Our 15 kW motor has a NEMA 256TC face, and the pump's cast bell an IEC FF300 one. This part joins them and carries the footless motor.

Motor side: a pilot 215.9 mm across stands 6 mm out, with four 1/2-13 threads on a 184.2 mm circle. The shaft ends 95 mm from the face. Bell side: a socket 250 mm across and 6 deep, in a 350 mm flange with four holes for M16 on a 300 mm circle. Pockets in the bell clear screw heads on the 184.2 mm circle. Both patterns stand at 45°.

The pump's shaft ends 101 mm inside the bell's face. The jaw coupling, 95 mm across, needs 26 mm between shaft ends and good alignment.

The motor weighs 133 kg, with its centre of gravity about 240 mm from its face. Torque peaks at 100 N·m. Chemical plant; 50 a year.

The coupling sets the thickness: 95 + 26 - 101 = 20 mm between the two joint faces.

Alignment depends on two round fits, so the plate is a plasma-cut S235 ring, turned all over. One side has a 215.94 mm recess for the motor's pilot, the other a 249.96 mm spigot for the bell. They are 7 mm deep and 5 mm long, so neither bottoms and the flat faces meet.

The hanging motor makes 133 x 9.81 x 0.24 = 313 N·m. The upper pair of motor screws is 130 mm above the lower, so each upper one takes about 313 / 0.130 / 2 = 1.2 kN. Behind the recess 18 mm of steel remains to carry it.

The 130 mm bore lets the plate pass over the 95 mm coupling hub. Holes are 17.5 mm for M16 and 13.5 mm for the motor's screws. The joint faces stay free of paint.

CAD program (build123d, mm):

```python
"""Motor plate. Takes the NEMA 256TC face on z = 0 and fits the IEC FF300 bell on the other side."""

import math
from build123d import *

UP = (0, 0, 1)
FAR = (0, 1, 0)
REAR = (1, 0, 0)
CUT = Mode.SUBTRACT
NPT_14, NPT_12, NPT_34 = 13.7, 21.3, 26.7  # ASME B1.20.1: 1/4, 1/2 and 3/4 in
R_14, R_12, R_114 = 13.16, 20.96, 41.91  # ISO 7-1, R in Rp: 1/4, 1/2 and 1 1/4 in
FILLER_THREAD = 30  # M30 x 1.5
UNC_12 = 12.7  # 1/2-13 UNC
PITCH = {4: 0.7, 5: 0.8, 6: 1, 8: 1.25, 10: 1.5, 12: 1.75, 14: 2, 16: 2, UNC_12: 1.954,
         NPT_14: 1.411, NPT_12: 1.814, NPT_34: 1.814, R_14: 1.337, R_12: 1.814, R_114: 2.309, FILLER_THREAD: 1.5}
TAP_DRILL = {R_14: 11.5, R_12: 18.75, R_114: 39.5}
DRILL_POINT = 0.3  # its height in diameters
CLEAR = {4: 4.5, 5: 5.5, 6: 6.6, 8: 9, 10: 11, 12: 13.5, UNC_12: 13.5, 14: 15.5, 16: 17.5}
DOWEL_SLOT_L = 14  # length of a slot for a dowel; this plate has none
SLIP = 0.04
LEAD_IN = 1
MOTOR_X = 513
BELL_X = 533
BELL_D = 350
BELL_SPIGOT = 250
BELL_SPIGOT_L = 5
BELL_CIRCLE = 300
MOTOR_PLATE_T, MOTOR_PLATE_BORE = BELL_X - MOTOR_X, 130
PILOT_D = 215.9
PILOT_L = 6
C_FACE_CIRCLE = 184.2


def at(origin, way=UP, turn=0):
    """A place whose z points along way, turned about it."""
    across = FAR if abs(way[0]) > 0.5 else REAR
    return Plane(origin, x_dir=across, z_dir=way).location * Rot(0, 0, turn)


def polar(r, angle):
    return r * math.cos(math.radians(angle)), r * math.sin(math.radians(angle))


def bolt_circle(d, n):
    """Places that straddle the centre lines."""
    return [polar(d / 2, (k + 0.5) * 360 / n) for k in range(n)]


def rounds(places, way, d, length, mode=Mode.ADD):
    with Locations(*[at(place, way) for place in places]):
        Cylinder(d / 2, length, align=(Align.CENTER, Align.CENTER, Align.MIN), mode=mode)


def drill(places, way, d, depth):
    rounds(places, way, d, depth, CUT)


def plain_hole(d, depth):
    return Solid.make_cylinder(d / 2, depth)


def tapped_hole(d, depth, drilled=None):
    return plain_hole(d, depth).fuse(plain_hole(core_size(d), core_depth(d, depth, drilled)))


def pointed_hole(d, depth):
    return plain_hole(d, depth).fuse(Solid.make_cone(d / 2, 0, DRILL_POINT * d, Plane.XY.offset(depth)))


def slotted_hole(width, depth):
    return Solid.extrude(slot(DOWEL_SLOT_L, width).face(), (0, 0, depth))


def hole_mouth(d, size):
    return Solid.make_cone(d / 2 + size, d / 2, size)


def cut_holes(table):
    """A hole table, cut as one feature; each row gives places, way, diameter and depth."""
    forms = {"tapped": tapped_hole, "pointed": pointed_hole, "slotted": slotted_hole, "led in": hole_mouth}
    add([at(place, way) * forms.get(kind, plain_hole)(*sizes) for kind, rows in table.items() for places, way, *sizes in rows for place in places], mode=CUT)


def core_size(d):
    return TAP_DRILL.get(d, d - PITCH[d])


def core_depth(d, tapped, drilled=None):
    """The core hole runs on for three pitches unless its depth is given."""
    return drilled or tapped + 3 * PITCH[d]


def lead_in(places, way, d, size):
    """A chamfer of 45 degrees at the mouths of holes."""
    cut_holes({"led in": [(places, way, d, size)]})


def disc(d, z0, z1, mode=Mode.ADD):
    rounds([(0, 0, z0)], UP, d, z1 - z0, mode)


def slot(length, width):
    with BuildSketch() as sketch:
        SlotOverall(length, width)
    return sketch.sketch


def edges_at(part, axis, value):
    """The edges that lie in one plane across an axis (0, 1 or 2)."""
    return ShapeList(e for e in part.edges() if all(abs(tuple(e @ t)[axis] - value) < 1e-4 for t in (0, 0.3, 0.7)))


def on_level(z, places):
    return [(x, y, z) for x, y in places]


top = MOTOR_PLATE_T + BELL_SPIGOT_L
with BuildPart() as plate:
    disc(BELL_D, 0, MOTOR_PLATE_T)
    chamfer(plate.edges().filter_by(GeomType.CIRCLE), 1.5)
    disc(BELL_SPIGOT - SLIP, MOTOR_PLATE_T, top)
    disc(MOTOR_PLATE_BORE, 0, top, CUT)
    chamfer(edges_at(plate, 2, top), LEAD_IN)
    disc(PILOT_D + SLIP, 0, PILOT_L + 1, CUT)
    lead_in([(0, 0, 0)], UP, PILOT_D + SLIP, LEAD_IN)
    drill(on_level(0, bolt_circle(BELL_CIRCLE, 4)), UP, CLEAR[16], MOTOR_PLATE_T)
    drill(on_level(0, bolt_circle(C_FACE_CIRCLE, 4)), UP, CLEAR[UNC_12], top)

result = plate.part
```
